This housing hangs on the side of a robot's turntable and carries an upright 39 kg servo motor, its pinion and an idler gear. Datum: middle of the turntable's upright face, x right as you face it, y outward, z up, in mm.

The face has M12 holes at x ±92, z ±48, 10 mm dowels at (−50, −50) and (55, 49), and a gear window, x −68 to 100, z −24 to 18. The idler (tip radius 79.5) turns at x 15.9, y 32.2; the motor and pinion (tip radius 37.5) at x −11, y 139.9. Both mesh between z −18 and 12. The idler drives a 112-tooth wheel inside the turntable, tip radius 171, on an axis at x 75, y −205. The motor seats at z 144: Ø114.3 spigot, four M12 on Ø200, turned 10° clockwise. A cap with a Ø84 spigot, six M5 on Ø96, carries the pinion's lower bearing and closes that end at z −40. The idler's pin enters at z −42, Ø38 then Ø25; two M5 on Ø50 hold its Ø60 flange. Tooth forces reach 2.0 kN per mesh. Grease must stay in; 150 yearly.

The part must hold two gear axes true to a third, and be a grease-tight room. A hollow body round two gears suits ductile iron cast with cores. Cut from solid, most of the block would become chips.

A column rises round the pinion to a 196 mm square head, 22 mm thick, with crossed 16 mm ribs under it. Inside, the cast room is Ø86 beside the teeth, 5.5 mm clear of the pinion. The idler's room has 4.5 mm round the teeth.

The idler is pushed by two meshes, about 4 kN together, so its pin is held on both sides: Ø38 in the floor and Ø25, 15.6 mm deep, in a boss on the roof. The Ø38 cut also faces that boss.

The 22 mm joint flange takes the four screws and two dowels. The dowels place the housing sideways, and the joint face sets most of the centre distance. A groove 4 mm wide and 2.3 deep round the window holds a 3 mm cord. The joint face is machined first, then the motor's seat and both bores from it.

CAD program (FreeCAD, mm):

```python
"""J1 pedestal: J1 is the turntable's upright axis. The origin is on that axis, at the robot's foot.

The brief's datum lies at (-75, -205, 428) here, and its y, outward, runs along -Y.
"""

import math
import FreeCAD as App
import Part
from FreeCAD import Vector

X, Y, Z, ORIGIN = Vector(1, 0, 0), Vector(0, 1, 0), Vector(0, 0, 1), Vector()
UPRIGHT = App.Rotation(X, 90)  # stands a sketch up, with its y along Z
STOCK, LEAD_IN = 3, 0.8
PITCH = {3: 0.5, 4: 0.7, 5: 0.8, 6: 1, 8: 1.25, 10: 1.5, 12: 1.75, 16: 2, 20: 2.5, 24: 3}
CLEAR = {3: 3.4, 4: 4.5, 5: 5.5, 6: 6.6, 8: 9, 10: 11, 12: 13.5, 16: 17.5, 20: 22}
BIG_MOTOR_SPIGOT, BIG_MOTOR_BOLTS = 114.3, (200, 12)  # 180 frame


def ray(r, angle):
    return Vector(r * math.cos(math.radians(angle)), r * math.sin(math.radians(angle)), 0)


J1_MODULE, J1_PINION, J1_IDLER, J1_WHEEL = 3, 23, 51, 112
J1_GEARS = (410, 440)
J1_MOTOR_Z = 572
J1_AZIMUTH = -104
J1_MOTOR_TURN = -10
J1_IDLER_R = J1_MODULE * (J1_WHEEL + J1_IDLER) / 2
J1_MOTOR_R = J1_IDLER_R + J1_MODULE * (J1_IDLER + J1_PINION) / 2
J1_IDLER_AT, J1_MOTOR_AT = (ray(r, J1_AZIMUTH) for r in (J1_IDLER_R, J1_MOTOR_R))


def facing(at, out):
    """The placement at a point whose z is out; out is square to X."""
    return App.Placement(at, App.Rotation(X, out.cross(X), out, "ZXY"))


def circle(at, out, diameter, count, start=0):
    """Points at even steps on a bolt circle."""
    return [facing(at, out).multVec(ray(diameter / 2, start + 360 * k / count)) for k in range(count)]


def grid(at, out, wide, high):
    return [facing(at, out).multVec(Vector(u * wide / 2, v * high / 2, 0)) for u, v in ((1, 1), (-1, 1), (-1, -1), (1, -1))]


def rounded(corners):
    """The face with these corners (u, v) or (u, v, radius)."""
    turns, edges = [], []
    for before, here, after in zip(corners[-1:] + corners[:-1], corners, corners[1:] + corners[:1]):
        p, r = Vector(here[0], here[1], 0), here[2] if len(here) > 2 else 0
        if not r:
            turns.append((p, None, p))
            continue
        a = (Vector(before[0], before[1], 0) - p).normalize()
        b = (Vector(after[0], after[1], 0) - p).normalize()
        half = a.getAngle(b) / 2
        middle = p + (a + b).normalize() * (r / math.sin(half) - r)
        turns.append((p + a * (r / math.tan(half)), middle, p + b * (r / math.tan(half))))
    for (start, middle, end), (following, _, _) in zip(turns, turns[1:] + turns[:1]):
        if middle is not None:
            edges.append(Part.Arc(start, middle, end).toShape())
        edges.append(Part.LineSegment(end, following).toShape())
    return Part.Face(Part.Wire(edges))


def oblong(u0, v0, u1, v1, r=0):
    return rounded([(u0, v0, r), (u1, v0, r), (u1, v1, r), (u0, v1, r)])


def disc(u, v, r):
    return Part.Face(Part.Wire([Part.Circle(Vector(u, v, 0), Z, r).toShape()]))


def block(face, z0, z1, edge=0, on=App.Placement()):
    """A sketch extruded from z0 to z1 with rounded edges."""
    body = face.translated(Z * z0).extrude(Z * (z1 - z0))
    if edge:
        body = body.makeFillet(edge, [e for e in body.Edges if abs(e.Vertexes[0].Z - e.Vertexes[-1].Z) < 1e-6])
    return body.transformed(on.toMatrix())


def slab(face, y0, y1, edge=0):
    """A side view (x, z) extruded across the robot, from y0 to y1."""
    return block(face, -y1, -y0, edge, App.Placement(ORIGIN, UPRIGHT))


def turned(profile, at=ORIGIN, out=Z):
    """A half section (radius, height) revolved about out."""
    body = rounded(profile).rotated(ORIGIN, X, 90).revolve(ORIGIN, Z, 360)
    return body.transformed(facing(at, out).toMatrix())


def clean(body):
    """Merges split faces, cones and tori too."""
    tool = Part.ShapeUpgrade.UnifySameDomain(body, True, True, True)
    tool.build()
    return tool.shape()


def blend(body, feature, radius):
    """Adds a feature and fillets the creases that it makes."""
    joined = clean(body.fuse(feature))
    old = Part.makeCompound([e for e in body.Edges + feature.Edges if not e.Degenerated])
    creases = []
    for e in joined.Edges:
        if e.Degenerated:
            continue
        middle = e.valueAt((e.FirstParameter + e.LastParameter) / 2)
        if Part.Vertex(middle).distToShape(old)[0] > 1e-3:
            creases.append(e)
    return clean(joined.makeFillet(radius, creases))


ABOVE = 60  # a cutter clears all that stands this far over its face


def bore(at, out, face, steps):
    """A round face at at, and below it steps (diameter, depth)."""
    section, floor = [(0, ABOVE), (face / 2, ABOVE), (face / 2, 0)], 0
    for d, depth in steps:
        section += [(d / 2 + LEAD_IN, floor), (d / 2, floor - LEAD_IN), (d / 2, -depth)]
        floor = -depth
    return turned(section + [(0, floor)], at, out)


def pad(at, out, wide, high):
    """A flat face."""
    return block(oblong(-wide / 2, -high / 2, wide / 2, high / 2, 12), 0, ABOVE, on=facing(at, out))


def groove(at, out, wide, high, corner, width, depth):
    """For an O-ring round a window; sizes of its middle line."""
    outer, inner = (
        block(oblong(-wide / 2 - grow, -high / 2 - grow, wide / 2 + grow, high / 2 + grow, corner + grow), -depth, 1, on=facing(at, out))
        for grow in (width / 2, -width / 2)
    )
    return outer.cut(inner)


def drilled(points, out, d, depth, through=True, pitch=0):
    r, core = d / 2, (d - pitch) / 2
    deep = depth + (1 if through else 2.5 * pitch)  # how deep the drill's full diameter goes
    if through:
        floor = [(r, -deep), (0, -deep)]
    else:
        floor = [(r, -depth), (core, -depth), (core, -deep), (0, -deep - core * math.tan(math.radians(31)))]
    section = list(dict.fromkeys([(0, 1), (r, 1), *floor]))
    return [turned(section, p, out) for p in points]


def tapped(points, out, size, depth, through=False):
    return drilled(points, out, size, depth, through, PITCH[size])


PEDESTAL_Y = -205
IDLER_WINDOW = (-143, J1_GEARS[0] - 6, 25, J1_GEARS[1] + 6)
PEDESTAL_SCREWS = grid(Vector(-75, PEDESTAL_Y, 428), -Y, 184, 96)
PEDESTAL_DOWELS = [Vector(-125, PEDESTAL_Y, 378), Vector(-20, PEDESTAL_Y, 477)]
PEDESTAL_FLOOR = 388
IDLER_FLOOR = 386
PEDESTAL_FLANGE = 22
PEDESTAL_GROOVE = groove(Vector((IDLER_WINDOW[0] + IDLER_WINDOW[2]) / 2, PEDESTAL_Y, sum(J1_GEARS) / 2), Y, 179, 54, 9, 4, 2.3)
PEDESTAL_SECTION = [(0, PEDESTAL_FLOOR - STOCK), (54, PEDESTAL_FLOOR - STOCK, 3), (54, 482, 40), (88, 540, 20), (88, 560), (0, 560)]
PEDESTAL_ROOM = [(0, 370), (39, 370), (39, 399), (43, 403), (43, 490), (53, 530), (53, 590), (0, 590)]  # wider round the pinion's teeth
PEDESTAL_CUTS = [
    bore(J1_MOTOR_AT + Z * J1_MOTOR_Z, Z, 290, [(BIG_MOTOR_SPIGOT, 8)]),
    bore(J1_MOTOR_AT + Z * PEDESTAL_FLOOR, -Z, 116, [(84, 17)]),
    bore(J1_IDLER_AT + Z * IDLER_FLOOR, -Z, 68, [(38, J1_GEARS[1] - IDLER_FLOOR + 0.4), (25, J1_GEARS[1] - IDLER_FLOOR + 16)]),
    pad(Vector(-75, PEDESTAL_Y, 428), Y, 250, 160),
    PEDESTAL_GROOVE,
    *tapped(circle(J1_MOTOR_AT + Z * J1_MOTOR_Z, Z, BIG_MOTOR_BOLTS[0], 4, 45 + J1_MOTOR_TURN), Z, BIG_MOTOR_BOLTS[1], 22, through=True),
    *tapped(circle(J1_MOTOR_AT + Z * PEDESTAL_FLOOR, -Z, 96, 6, 30), -Z, 5, 9),
    *tapped(circle(J1_IDLER_AT + Z * IDLER_FLOOR, -Z, 50, 2), -Z, 5, 10),
    *drilled(PEDESTAL_SCREWS, Y, CLEAR[12], PEDESTAL_FLANGE),
    *drilled(PEDESTAL_DOWELS, Y, 10.1, 14, through=False),
]


def pedestal_casting():
    mx, my = J1_MOTOR_AT.x, J1_MOTOR_AT.y
    ix, iy = J1_IDLER_AT.x, J1_IDLER_AT.y
    top = App.Placement(J1_MOTOR_AT, App.Rotation(Z, J1_MOTOR_TURN))
    casting = turned(PEDESTAL_SECTION, J1_MOTOR_AT)
    casting = blend(casting, block(oblong(-98, -98, 98, 98, 22), J1_MOTOR_Z - 22, J1_MOTOR_Z + STOCK, 3, on=top), 10)
    for turn in (0, 90):  # ribs under the motor's flange
        on = App.Placement(J1_MOTOR_AT, App.Rotation(Z, turn + J1_MOTOR_TURN) * UPRIGHT)
        rib = block(rounded([(-50, 470), (50, 470), (96, 540), (96, 555), (-96, 555), (-96, 540)]), -8, 8, 3, on=on)
        casting = blend(casting, rib, 6)
    casting = blend(casting, block(disc(ix, iy, 95), IDLER_FLOOR + 6, 460, 8), 10)
    casting = clean(casting.fuse(block(disc(ix, iy, 30), IDLER_FLOOR - STOCK, 468, 2)))
    casting = clean(casting.fuse(block(oblong(mx - 9, my, mx + 9, PEDESTAL_Y - 10), 450, 488, 4)))
    casting = clean(casting.cut(block(oblong(-300, PEDESTAL_Y - 8, 200, 0), 300, 600)))
    casting = clean(casting.fuse(slab(oblong(-185, 364, 37, 492, 14), PEDESTAL_Y - PEDESTAL_FLANGE, PEDESTAL_Y + STOCK)))
    casting = clean(casting.cut(turned(PEDESTAL_ROOM, J1_MOTOR_AT)))

    a, b = Vector(ix - 84, iy, 0), Vector(ix + 84, iy, 0)
    c, d = Vector(ix + 84, -150, 0), Vector(ix - 84, -150, 0)
    outline = Part.Wire([
        Part.Arc(a, Vector(ix, iy - 84, 0), b).toShape(),
        Part.LineSegment(b, c).toShape(),
        Part.LineSegment(c, d).toShape(),
        Part.LineSegment(d, a).toShape(),
    ])
    idler_room = block(Part.Face(outline), J1_GEARS[0] - 6, J1_GEARS[1] + 6)
    boss = Part.makeCylinder(35 / 2, 460 - (J1_GEARS[1] - STOCK), J1_IDLER_AT + Z * (J1_GEARS[1] - STOCK))
    return clean(casting.cut(idler_room.cut(boss)))


pedestal = clean(pedestal_casting().cut(PEDESTAL_CUTS))

result = pedestal
Part.show(result)
```
